An upright shaft passes through the floor of a mixing bowl. If the upper seal leaks, wash water creeps down the shaft toward the greased bearings. A part that turns with the shaft must throw it off into a gutter.

- Datum: a shoulder on the shaft, 120 mm across, facing up. Above it is a ground seat of 105.04 mm diameter, which ends 16 mm up. The part comes on from above, where the shaft is 100 mm.
- The bearings' seal stands in a fixed collar, 160 mm across, whose top is 2 mm below the datum.
- Round the collar lies the gutter, out to a wall of 174 mm diameter.
- Overhead, a fixed ledge with a 112 mm bore ends 23 mm above the datum. Water drips from its edge.
- 147 rpm, and often standing still.
- Water at 80 °C with traces of product.
- 12 a year.

Water must be led outward past the collar, also while the shaft stands still, so the part works as a small roof. Its rim is 166 mm across. It overhangs the collar by 3 mm and stays 4 mm clear of the gutter's wall, so drops that let go at the rim fall into the gutter. The brim's top slopes down from 10 mm at the hub to 5 mm at the rim, about 12°, and drains to the rim without any spin.

A flat underside does not keep water off the collar while the shaft stands still: water creeps inward round the rim, and a hanging drop, 3 to 4 mm deep, bridges the 2 mm down to the collar's top. So the underside is hollowed 3 mm deep between 120 mm and 164 mm diameter, which leaves 5 mm above the collar's top. At the rim a lip 1 mm wide remains to drip from. Its inner edge lies 2 mm outside the collar, so the drops hang over the gutter. Above the hollow the brim is at least 2.2 mm thick.

The hub is 119 mm across, wider than the ledge's 112 mm bore, so it also catches what drips from that edge. It is 16 mm high and ends 7 mm under the ledge.

The bore is 105 mm on a seat of 105.04. This press fit turns the part with the shaft and shuts the way along it. A 1 mm chamfer at the lower end helps it on.

It is turned from hollow bar, to save boring. 316 stands the warm wash water, and polishing helps the drops run.

The model, in build123d:

```python
"""Slinger."""

from build123d import *

DRAIN_R = 87
SLINGER_BORE = 105
SLINGER_H = 16


def outline(plane, *points):
    with BuildSketch(plane) as sketch:
        Polygon(*points, align=None)
    return sketch.sketch


def turned(*points):
    """The half section (r, z) of a round piece."""
    return outline(Plane.XZ, *points)


r = SLINGER_BORE / 2
with BuildPart() as slinger:  # hollow under the brim, but for a lip at the rim that water drips from
    revolve(turned((r + 1, 0), (r + 7.5, 0), (r + 7.5, 3), (DRAIN_R - 5, 3), (DRAIN_R - 5, 0), (DRAIN_R - 4, 0), (DRAIN_R - 4, 5), (r + 7, 10), (r + 7, SLINGER_H), (r, SLINGER_H), (r, 1)), Axis.Z)

result = slinger.part
```
